The quadcopter's two rear legs each need a light strut from hinge to ground. It is bonded into a metal socket with a 10.1 mm bore, which holds it from 15.9 to 35 mm below the hinge pin; the ground is 116 mm from the pin along the leg. A spring and its clip, 7 mm across, sit inside the leg from 15.9 down to about 31 mm and must move freely. In a skidding landing the foot sees 107 N, of which 39 N acts across the leg. Renters will break some, so it should be cheap. The shop doesn't cut carbon fibre. Yearly need: 4,000.

A plain tube does all of this, sawn to length from phenolic stock with no other work. The socket sets the outside at 10 mm, leaving 0.1 mm for adhesive over 19 mm of depth. With a 1 mm wall the bore is 8 mm, and the 7 mm clip passes with half a millimetre all round.

Bending is greatest at the socket's mouth: 39 N × 81 mm = 3.2 N·m. The section's modulus is 58 mm³, so the stress is about 55 MPa, plus less than 4 from the push along the leg. That is a modest margin for phenolic tube and wants a drop test.

The length is 100 mm, which puts the foot 115.9 mm from the pin. The end stays square and open.

CAD program (FreeCAD, mm):

```python
"""Rear leg tube. It stands on z = 0, its foot, 115.9 mm below the hinge pin along the leg; z runs up toward the pin."""

import FreeCAD as App
import Part
from FreeCAD import Vector

TUBE_D = 10
TUBE_WALL = 1
REAR_TUBE_L = 100

outer = TUBE_D
bore = TUBE_D - 2 * TUBE_WALL
length = REAR_TUBE_L

result = Part.makeCylinder(outer / 2, length).cut(Part.makeCylinder(bore / 2, length))
Part.show(result)
```
